- Carries the wrist of a welding robot and houses its two motors. 4,000 a year.
- Datum: crossing of roll axis (lengthwise) and bend axis (crosswise).
- Root: a turned flange 381 mm behind, with a 62 mm spigot and six M6 on a 92 mm circle.
- A 32 mm hose runs along the roll axis, through root and wrist, and must be within reach from below.
- The wrist is 124 mm wide. On its left, a gear unit 82 mm across ends 64 mm from the centre, with eight M3 on a 70 mm circle. On its right, a 55 × 72 × 9 mm bearing starts at 65.5 mm; a retainer on four M3, on an 81 mm circle, holds it from outside.
- Motors: 40 mm square, 106 mm long, crosswise, 52.5 mm above the roll axis, 239 and 316 mm behind the bend axis. Each drives a 9 mm belt to the bend axis, one on each side. Their leads come through a 20 mm hole in the root flange, 45 mm above the roll axis.
- Bending at the root: about 400 N m at peak.
- Dust and splashes; low mass matters.

Hose, motors and belts each need a room, so the section is built round them. A channel 130 mm wide, open below, takes the hose; its roof is 26 mm above the axis. The motor room starts 4 mm higher. Along the channel the cheeks are 5 mm thick, with belt pockets outside them, 10 mm deep and closed by screwed covers.

These hollows need cores, so I sand cast it in A356. Motor windows of 46 × 43 mm are milled, and the 40 mm motors enter from the side.

The root is 15 mm thick, and 10 mm fillets lead the cheeks into it. At 400 N m each root screw sees 2 × 400 / (6 × 0.046) = 2.9 kN, well under an M6's preload. The motor room hides the two upper screws, so two M12 holes in its front wall let a driver through and are then plugged.

The part in CadQuery (millimetres):

```python
"""Forearm fork."""

import math
import cadquery as cq

X, Y, Z = cq.Vector(1, 0, 0), cq.Vector(0, 1, 0), cq.Vector(0, 0, 1)
FOREARM_L = 640
HOLLOW_D = 50
STOCK = 2.5  # on cast faces that are machined
DRAFT = 1.5
LEAD = 0.5  # lead-in chamfers
PRESS = {8: 0.018, 62: 0.05, 72: 0.03}  # interference, by diameter
NIP = 0.1  # left open beside a clamped bearing ring, and filled with sealant
PITCH = {3: 0.5, 4: 0.7, 5: 0.8, 6: 1, 8: 1.25, 10: 1.5, 12: 1.5, 16: 2}
CLEAR = {3: 3.4, 4: 4.5, 5: 5.5, 6: 6.6, 8: 9, 10: 11, 16: 18}
HOME_NOTCH = 4


def plane_at(at, way):
    """A sketch plane that looks along way."""
    return cq.Plane(at, Y if abs(way.x) > 0.5 else X, way)


def side_plane(y):
    """For outlines in (X, Z); it looks to the robot's right."""
    return cq.Plane((0, y, 0), X, -Y)


def polar(radius, angle):
    return radius * math.cos(math.radians(angle)), radius * math.sin(math.radians(angle))


def circle_of(at, way, pcd, count, start=0):
    return [plane_at(at, way).toWorldCoords(polar(pcd / 2, start + 360 * k / count)) for k in range(count)]


def grid_of(at, way, wide, high):
    return [plane_at(at, way).toWorldCoords((u * wide / 2, v * high / 2)) for u, v in ((1, 1), (-1, 1), (-1, -1), (1, -1))]


def oblong(x0, y0, x1, y1, radius):
    return [(x1, y1, radius), (x0, y1, radius), (x0, y0, radius), (x1, y0, radius)]


def corner_ways(corners):
    """For each corner (x, y, radius) of a counterclockwise outline: its point, radius, the ways in and out, and the turn."""
    points = [cq.Vector(c[0], c[1]) for c in corners]
    for k, point in enumerate(points):
        into, out = (point - points[k - 1]).normalized(), (points[(k + 1) % len(points)] - point).normalized()
        yield point, corners[k][2], into, out, math.atan2(into.cross(out).z, into.dot(out))


def grown(corners, by):
    """The same outline, larger all round."""
    moved = []
    for point, radius, into, out, turn in corner_ways(corners):
        point = point + (into + out).cross(Z) * (by / (1 + into.dot(out)))
        moved.append((point.x, point.y, radius and max(radius + math.copysign(1, turn) * by, 1.5)))
    return moved


def outline(corners, plane="XY"):
    """A sketch of straight lines and corner radii."""
    sketch, last = cq.Workplane(plane), None
    for point, radius, into, out, turn in corner_ways(corners):
        reach = radius * math.tan(abs(turn) / 2)
        start, end = point - into * reach, point + out * reach
        if last is None:
            sketch = sketch.moveTo(start.x, start.y)
        elif (start - last).Length > 1e-6:
            sketch = sketch.lineTo(start.x, start.y)
        if radius:
            middle = point + (out - into).normalized() * (radius / math.cos(turn / 2) - radius)
            sketch = sketch.threePointArc((middle.x, middle.y), (end.x, end.y))
        last = end
    return sketch.close()


def tiers(corners, plane, levels):
    """A drafted body: the outline at each (height, growth) above the plane."""
    wires = [outline(grown(corners, by), cq.Plane(plane.origin + plane.zDir * h, plane.xDir, plane.zDir)).val() for h, by in levels]
    return cq.Solid.makeLoft(wires, True)


def slope(height, angle=DRAFT):
    return abs(height) * math.tan(math.radians(angle))


def pad(corners, plane, depth, angle=DRAFT):
    """A cast pad with its top on the plane, which widens toward its root."""
    return tiers(corners, plane, [(0, 0), (-depth, slope(depth, angle))])


def pocket(corners, plane, depth, angle=DRAFT):
    """A cast pocket with its mouth on the plane, which narrows toward its floor."""
    return tiers(corners, plane, [(0, 0), (-depth, -slope(depth, angle))])


def boss(at, way, d, depth, angle=2 * DRAFT):
    """A round pad with its top at at; with a negative angle, a cored hole."""
    cone = cq.Solid.makeCone(d / 2, d / 2 + depth * math.tan(math.radians(angle)), depth)
    return cone.moved(cq.Location(plane_at(at, -way)))


def spun(points, at, way):
    """A turned piece, from (radius, z) or (radius, z, corner radius)."""
    section = outline([(*p, 0)[:3] for p in points], "XZ")
    return section.revolve(360, (0, 0, 0), (0, 1, 0)).val().moved(cq.Location(plane_at(at, way)))


def together(shapes):
    return cq.Workplane("XY").newObject(shapes)


def facing(at, way, wide, high, corner=25, above=STOCK + 1):
    """The metal above a milled face."""
    return outline(oblong(-wide / 2, -high / 2, wide / 2, high / 2, corner), plane_at(at, way)).extrude(above).val()


def notch(at, way, wide, high, depth):
    """A narrow slot with round ends; at lies on its floor."""
    return facing(at, way, wide, high, min(wide, high) / 2, depth + 1)


def seat(at, way, d, depth=0, above=STOCK + 1):
    """A bore, or a round facing."""
    r = d / 2
    wall = [(r, -depth), (r, -LEAD), (r + LEAD, 0), (0, 0)] if depth else [(r, 0), (r, above), (0, above)]
    return spun([(0, -depth), *wall], at, way)


def holes(spots, way, d, depth, thread=0, sink=None, above=0):
    r = d / 2
    wall = [(r, -depth)]
    if 0 < thread < depth:
        core = r - PITCH[d] / 2
        wall = [(core, -depth), (core, -thread), (r, -thread)]
    if sink:
        wall += [(r, -sink[1]), (sink[0] / 2, -sink[1])]
    section = [(0, -depth), *wall, (wall[-1][0], above), (0, above)]
    return [spun(section, spot, way) for spot in spots]


def tapped(spots, way, size, thread):
    """Blind tapped holes, drilled three pitches deeper."""
    return holes(spots, way, size, thread + 3 * PITCH[size], thread)


def tapped_through(spots, way, size, wall):
    return holes(spots, way, size, wall, wall)


def on_rim(corners, inset, spots):
    """The points next to the spots, on a line that runs inset from the outline."""
    ways = list(corner_ways(grown(corners, -inset)))
    found = []
    for spot in (cq.Vector(*s) for s in spots):
        near = []
        for k, (point, radius, into, out, turn) in enumerate(ways):
            after, next_radius, _, _, next_turn = ways[(k + 1) % len(ways)]
            reach = radius * math.tan(abs(turn) / 2)
            end = (after - point).Length - next_radius * math.tan(abs(next_turn) / 2)
            near.append(point + out * min(max((spot - point).dot(out), reach), end))
            if radius:
                centre = point + (out - into).normalized() * (radius / math.cos(turn / 2))
                on_arc = centre + (spot - centre).normalized() * radius
                if (on_arc - point).Length <= reach:
                    near.append(on_arc)
        nearest = min(near, key=lambda p: (p - spot).Length)
        found.append((round(nearest.x, 1), round(nearest.y, 1)))
    return found


BUSH_D = 20
BELT_PITCH = 3
B_STAGE = (20, 30, 188)  # teeth of driver, driven and belt
T_STAGE = (20, 72, 260)


def pitch_radius(teeth):
    return teeth * BELT_PITCH / (2 * math.pi)


def belt_centres(stage):
    """The centre distance of a belt stage."""
    driver, driven, belt = stage
    r1, r2 = pitch_radius(driver), pitch_radius(driven)
    slant = 0  # of the straight runs
    for _ in range(20):
        centres = (belt * BELT_PITCH - r1 * (math.pi + 2 * slant) - r2 * (math.pi - 2 * slant)) / (2 * math.cos(slant))
        slant = math.asin((r1 - r2) / centres)
    return centres


BARREL_R = 75
BARREL_FRONT = 258
SLIM_BEARING = (55, 72, 9)
RETAINER_D = 77
RETAINER_PCD = 81
RETAINER_EAR = 7
ROOT_X = BARREL_FRONT + 1 - FOREARM_L  # the fork's root face
ROOT_PCD, ROOT_PILOT, ROOT_T = 92, 62, 15
LEAD_HOLE_R = 45
FORK_SIDE = [(50, 47, 50), (-165, 80, 600), (-366, 80, 22), (-378, 20, 80), (-362, -38, 32), (-290, -33, 200), (-105, -32, 300), (50, -58, 50)]
FORK_HALF, CHEEK_IN, CHEEK_OUT, CHEEK_PAD, FORK_RIM = 80, 65, 70, 64, 6  # the rim is thick enough to feed the screws' bosses
SIDE_SCREWS = on_rim(FORK_SIDE, 6, [(-366, 66), (-366, -12), (-284, -30), (-198, -30), (-126, -30), (-61, -38), (28, -38), (50, 2), (38, 32), (-49, 60), (-121, 70), (-193, 78), (-278, 80)])
CHANNEL_ROOF = HOLLOW_D / 2 + 1
ROOT_FILLET = 10  # joins each cheek to the root, inside the channel
FORK_OPENING = (-110, 85)  # the straight part ends here, and a half ellipse of this length follows
MOTOR_FLOOR = CHANNEL_ROOF + 4
MOTOR_ROOM = [(-170, 75, 3), (ROOT_X + ROOT_T, 75, 22), (ROOT_X + ROOT_T, MOTOR_FLOOR, 3), (-170, MOTOR_FLOOR, 3)]  # 2.5 clear of the motors
MOTOR_WINDOW = (46, 43)  # milled
WRIST_MOTOR_Z = 52.5
B_MOTOR_AT, T_MOTOR_AT = (cq.Vector(-math.sqrt(belt_centres(stage) ** 2 - WRIST_MOTOR_Z ** 2), side * CHEEK_OUT, WRIST_MOTOR_Z) for stage, side in ((B_STAGE, 1), (T_STAGE, -1)))
SERVICE_WINDOWS = {1: (-350, -286), -1: (-270, -210)}
WRIST_PLATE_W = 66
WRIST_PLATE_SCREWS = (54, 14)
BEND_UNIT_D = 82
BEND_UNIT_PILOT = 63
BEND_UNIT_PCD = 70
TIP_BOSS_D, TIP_CORE_D = 76, 58
TRUNNION_BEARING_Y = 65.5
TRUNNION_BOSS_Y = TRUNNION_BEARING_Y + SLIM_BEARING[2] - NIP
TIP_BACK, TIP_RETAINER_START = -48, 70  # the right cheek is thicker ahead of this; the retainer's screws stand clear of the belt
HOSE_CLIP_X, HOSE_CLIP_Z = -210, -34  # a tapped boss under each cheek
HOSE_CLIPS = [(HOSE_CLIP_X, side * CHEEK_IN, HOSE_CLIP_Z) for side in (1, -1)]
ROOT = cq.Vector(ROOT_X, 0, 0)
DRIVER_WAYS = [cq.Vector(-181, p.y, p.z) for p in circle_of(ROOT, X, ROOT_PCD, 6) if p.z > MOTOR_FLOOR]  # in line with the two upper root screws


def cheek_faces(side, motor):
    """The cover's face, the motor's pad and the motor's window."""
    way = Y * side
    return [
        facing((-165, side * FORK_HALF, 13), way, 470, 170),
        facing(motor, way, WRIST_PLATE_W + 4, MOTOR_WINDOW[1], 5, FORK_HALF - CHEEK_OUT),
        facing(motor - way * 8, way, *MOTOR_WINDOW, 5, 9),
    ]


def cheek_holes(side, motor):
    """The screws of the cover and of the motor's plate."""
    way = Y * side
    return [
        *tapped([(x, side * FORK_HALF, z) for x, z in SIDE_SCREWS], way, 4, 8),
        *tapped_through(grid_of(motor, way, *WRIST_PLATE_SCREWS), way, 4, 8),
    ]


FORK_FACES = [
    *cheek_faces(1, B_MOTOR_AT),
    *cheek_faces(-1, T_MOTOR_AT),
    facing((TIP_BACK / 2 - 2, -TRUNNION_BOSS_Y, 3), -Y, 4 - TIP_BACK, 76, 5),  # belt way
    facing((-45, 0, 0), X, 2 * CHEEK_PAD, 110, 10, 90),  # cheek pads
    notch((48, CHEEK_PAD + 2, 0), X, 12, HOME_NOTCH, 3),  # B home notch
    notch(ROOT + cq.Vector(5, 0, BARREL_R + 1), -X, HOME_NOTCH, 10, 5),  # R home notch
]
FORK_BORES = [
    seat((0, CHEEK_OUT, 0), Y, TIP_BOSS_D + 1, above=FORK_HALF - CHEEK_OUT),  # cap face
    seat((0, CHEEK_OUT, 0), Y, BEND_UNIT_PILOT, 9),  # cap pilot
    seat((0, -TRUNNION_BOSS_Y, 0), -Y, RETAINER_D + 1, above=FORK_HALF - CHEEK_OUT),  # bearing boss
    seat((0, -TRUNNION_BOSS_Y, 0), -Y, SLIM_BEARING[1] - PRESS[SLIM_BEARING[1]], TRUNNION_BOSS_Y - TRUNNION_BEARING_Y),  # bearing seat
    seat((0, -TRUNNION_BEARING_Y, 0), -Y, SLIM_BEARING[1] - 5, 4),  # bearing shoulder
    seat(ROOT, -X, 2 * BARREL_R + 6),  # root face
    seat(ROOT, -X, ROOT_PILOT, 4),  # root pilot
]
FORK_HOLES = [
    *cheek_holes(1, B_MOTOR_AT),
    *holes(circle_of((0, CHEEK_OUT, 0), Y, BEND_UNIT_PCD, 8), Y, CLEAR[3], 9),  # cap screws
    *cheek_holes(-1, T_MOTOR_AT),
    *holes(circle_of((0, -TRUNNION_BOSS_Y - STOCK, 0), -Y, RETAINER_PCD, 4, TIP_RETAINER_START), -Y, 3, STOCK + 7.5, STOCK + 6, (RETAINER_EAR + 1, STOCK), above=4),  # retainer screws
    *tapped_through(DRIVER_WAYS, X, 12, 18),  # driver ways
    *holes(circle_of(ROOT, X, ROOT_PCD, 6), -X, CLEAR[6], ROOT_T),  # root screws
    *holes([ROOT + Z * LEAD_HOLE_R], -X, BUSH_D, ROOT_T),  # lead hole
    *tapped(HOSE_CLIPS, -Z, 6, 9),  # hose clip holes
]


def fork_gap():
    """The room of hose and wrist: a channel from below, and the opening between the cheeks."""
    start, length = FORK_OPENING
    channel = outline(
        [(CHEEK_IN, CHANNEL_ROOF, 24), (-CHEEK_IN, CHANNEL_ROOF, 24), (-CHEEK_IN, -100, 0), (CHEEK_IN, -100, 0)],
        plane_at((ROOT_X + ROOT_T, 0, 0), X),
    ).extrude(300)
    ends = outline(oblong(ROOT_X + ROOT_T, -CHEEK_IN, 0, CHEEK_IN, ROOT_FILLET)).extrude(100, both=True)
    opening = (
        cq.Workplane("XY", origin=(start, 0, -100))
        .moveTo(0, CHEEK_IN)
        .ellipseArc(length, CHEEK_IN, 90, 270)
        .lineTo(190, -CHEEK_IN)
        .lineTo(190, CHEEK_IN)
        .close()
        .extrude(210)
    )
    return channel.intersect(ends).union(opening)


def belt_room(side):
    """The pocket in a cheek, between the bosses of the cover's screws."""
    top, motor = FORK_HALF + STOCK, B_MOTOR_AT if side > 0 else T_MOTOR_AT
    room = together([pocket(grown(FORK_SIDE, -FORK_RIM), side_plane(side * (top + 1)), -side * (top + 1 - CHEEK_OUT), 2)])
    room = room.cut(together([boss((x, side * (top + 2), z), Y * side, 9, 20) for x, z in SIDE_SCREWS]))
    if side > 0:
        room = room.cut(boss((0, CHEEK_OUT + STOCK, 0), Y, TIP_BOSS_D, 8))
    else:
        room = room.cut(pad(oblong(TIP_BACK, -70, 60, 70, 0), side_plane(-TRUNNION_BOSS_Y - STOCK), 8, 3))
    return room.cut(pad(oblong(-32, -19, 32, 19, 6), plane_at(motor + Y * (side * 1.5), Y * side), 3))


def cheek_windows(side):
    """One for the motor of that side, one to reach the plugs of the other."""
    x = (B_MOTOR_AT if side > 0 else T_MOTOR_AT).x
    (x0, x1), (half_w, half_h) = SERVICE_WINDOWS[side], (size / 2 - 1.5 for size in MOTOR_WINDOW)
    return [oblong(x0, WRIST_MOTOR_Z - 21, x1, WRIST_MOTOR_Z + 20, 3), oblong(x - half_w, WRIST_MOTOR_Z - half_h, x + half_w, WRIST_MOTOR_Z + half_h, 4)]


def fork_casting():
    top = FORK_HALF + STOCK
    motor_room = (
        outline(MOTOR_ROOM, "XZ")
        .extrude(CHEEK_OUT - 7, both=True)
        .cut(cq.Workplane("XY", origin=(FORK_OPENING[0], 0, 0)).ellipse(FORK_OPENING[1] + 6, CHEEK_IN + 6).extrude(100))
    )
    fork = (
        together([tiers(FORK_SIDE, side_plane(0), [(-top, 0), (0, slope(top, 1.1)), (top, 0)])])
        .union(together([spun([(0, -STOCK), (BARREL_R - 1, -STOCK), (BARREL_R - 1, 9, 4), (BARREL_R - 7, ROOT_T), (0, ROOT_T)], ROOT, X)]))
        .cut(fork_gap())
        .union(together([boss(spot, X, 21, 14) for spot in DRIVER_WAYS]))
        .union(together([boss(spot, -Z, 13, 16) for spot in HOSE_CLIPS]))
        .cut(motor_room)
    )
    for side in (1, -1):
        fork = fork.union(boss((0, side * (CHEEK_PAD - 1.5), 0), Y * -side, BEND_UNIT_D + 2, 4))
        fork = fork.cut(belt_room(side))
        for window in cheek_windows(side):
            fork = fork.cut(outline(window, "XZ").extrude(-side * (CHEEK_OUT + 3)))
        fork = fork.cut(boss(Y * (side * (CHEEK_PAD - 3)), Y * -side, TIP_CORE_D, 22, DRAFT))
    return fork.cut(cq.Workplane("YZ", origin=(ROOT_X - 5, 0, 0)).circle((HOLLOW_D + 1) / 2).extrude(ROOT_T + 6))


fork = fork_casting()
for metal in (FORK_FACES, FORK_BORES, FORK_HOLES):
    fork = fork.cut(together(metal))

result = fork
```
